The printed plastic floor of a prosthetic socket, 5 mm thick, is clamped up against an 8 mm tapped steel plate by six M5 × 16 countersunk screws from below. This part goes under the floor and takes their heads. Measured from the steel plate's bend, the screws stand 29 and 61 mm back, at x = -44, -17.5 and 9. When the wearer leans, a side moment of about 95 Nm pulls on the joint, roughly 0.9 kN on each of the two outer screws on one side. The wearer sits on the underside, so nothing may stand out of it. Sweat and rain reach it. 100 a year.

Countersunk heads bearing straight in printed plastic would wedge its layers apart. This plate takes the cones in metal and presses on the floor with a flat face of about 3,800 mm².

It is cut by laser from 4 mm 6061 aluminium. The countersinks are 11.2 mm across and 2.85 mm deep, which leaves just over 1 mm of straight hole under each head and keeps the heads flush. After 4 mm of plate and 5 mm of floor, the screws still have 7 mm of thread in the steel.

The outline is 75 × 54 mm, with every hole's centre at least 10.5 mm from the edge, so about 5 mm of metal remains outside each countersink. The corners are rounded to 12 mm because the wearer sits on them. The rim of the underside lies 4 mm below the floor, where a square laser-cut edge would cut clothes and seats and hold paint badly; it is rounded to 1 mm all round before the plate is painted, which leaves about 4 mm of flat outside each countersink. Paint seals the plate.

The part in build123d (millimetres):

```python
"""Backing plate. Its underside, where the heads sink in, is z = 0. x = 0 is the middle of the steel plate's front arm; the outer corner of its bend is at y = PLATE_Y, 49.8."""

from cmath import phase, rect
from math import asin, atan2, cos, hypot, pi, radians, sin, tan
from build123d import *

CLEARANCE = {4: 4.5, 5: 5.5, 6: 6.6, 8: 9}
SUNK_HEAD = {5: 11.2, 6: 13.44}
MOUNT_Y = 21
MOUNT_ANGLE = 45
SOCKET_WALL, SEAT_Z, MOUNT_WALL = 5, -18, 5
PLATE_W = 40
PLATE_SEAT = 72
WING_X = -55
WING_FROM = 18
WING_CORNER = 12
BACKING_EDGE = 1  # radius of the underside's rim, which is sat on and painted
BACKING_T, SEAT_SCREW, SEAT_SCREWS = 4, 5, [(x, back) for x in (-44, -17.5, 9) for back in (29, 61)]  # across, and back from the bend
PLATE_Z = SEAT_Z + SOCKET_WALL
PLATE_Y = (MOUNT_Y + MOUNT_WALL - PLATE_Z * sin(radians(MOUNT_ANGLE))) / cos(radians(MOUNT_ANGLE))


def outline(points, plane=Plane.XY):
    """A face through (x, y) corners; (x, y, r) is reached by an arc, which turns left if r is positive."""
    with BuildSketch(plane) as sketch:
        with BuildLine():
            for a, b in zip(points, points[1:] + points[:1]):
                if len(b) > 2:
                    RadiusArc(a[:2], b[:2], -b[2])
                elif hypot(b[0] - a[0], b[1] - a[1]) > 1e-6:
                    Line(a[:2], b[:2])
        make_face()
    return sketch.sketch.face()


def belt(*wheels):
    """Corners of a belt laid anticlockwise round circles (x, y, r); r = 0 is a sharp corner, a negative r a hollow one."""
    spans = []
    for (x0, y0, r0), (x1, y1, r1) in zip(wheels, wheels[1:] + wheels[:1]):
        way = atan2(y1 - y0, x1 - x0) - asin((r1 - r0) / hypot(x1 - x0, y1 - y0))
        spans.append((way, (x0 + r0 * sin(way), y0 - r0 * cos(way)), (x1 + r1 * sin(way), y1 - r1 * cos(way))))
    points = []
    for (x, y, r), (before, _, arrive), (after, leave, _) in zip(wheels, spans[-1:] + spans, spans):
        points.append(arrive)
        if r:
            turn = (after - before) % (2 * pi) - (2 * pi if r < 0 else 0)
            if abs(turn) > 3:
                points.append((x + r * sin(before + turn / 2), y - r * cos(before + turn / 2), r))
            points.append((*leave, r))
    return points


def rounded(*corners):
    """Corners of an anticlockwise polygon in which each (x, y, r) is filleted."""
    wheels = []
    for a, b, c in zip(corners[-1:] + corners, corners, corners[1:] + corners[:1]):
        here, r = complex(*b[:2]), b[2] if len(b) > 2 else 0
        arrive = here - complex(*a[:2])
        turn = phase((complex(*c[:2]) - here) / arrive)
        r = r if turn > 0 else -r
        centre = here + rect(r / cos(turn / 2), phase(arrive) + turn / 2 + pi / 2)
        wheels.append((centre.real, centre.imag, r))
    return belt(*wheels)


def facing(origin, way):
    return Location(Plane(origin, z_dir=way))


def bore(place, d, depth, point=False):
    """A hole along -z of the place, with a flat floor or a drill's point."""
    tip = d / 2 / tan(radians(59)) if point else 0
    revolve(place * outline([(0, 0), (0, -depth - tip), (d / 2, -depth), (d / 2, 0)], Plane.XZ), Axis(place), mode=Mode.SUBTRACT)


def countersink(place, d, above=0):
    revolve(place * outline([(0, above), (0, -d / 2), (d / 2 + above, above)], Plane.XZ), Axis(place), mode=Mode.SUBTRACT)


def seat_screw_places(z):
    return [facing((x, PLATE_Y + back, z), (0, 0, -1)) for x, back in SEAT_SCREWS]


BACKING = rounded(*[(x, PLATE_Y + back, WING_CORNER) for x, back in ((WING_X, WING_FROM), (PLATE_W / 2, WING_FROM), (PLATE_W / 2, PLATE_SEAT), (WING_X, PLATE_SEAT))])

with BuildPart() as part:
    extrude(outline(BACKING), amount=BACKING_T, dir=(0, 0, 1))
    fillet(part.faces().sort_by(Axis.Z)[0].edges(), BACKING_EDGE)
    for place in seat_screw_places(0):
        bore(place, CLEARANCE[SEAT_SCREW], BACKING_T)
        countersink(place, SUNK_HEAD[SEAT_SCREW])

result = part.part
```
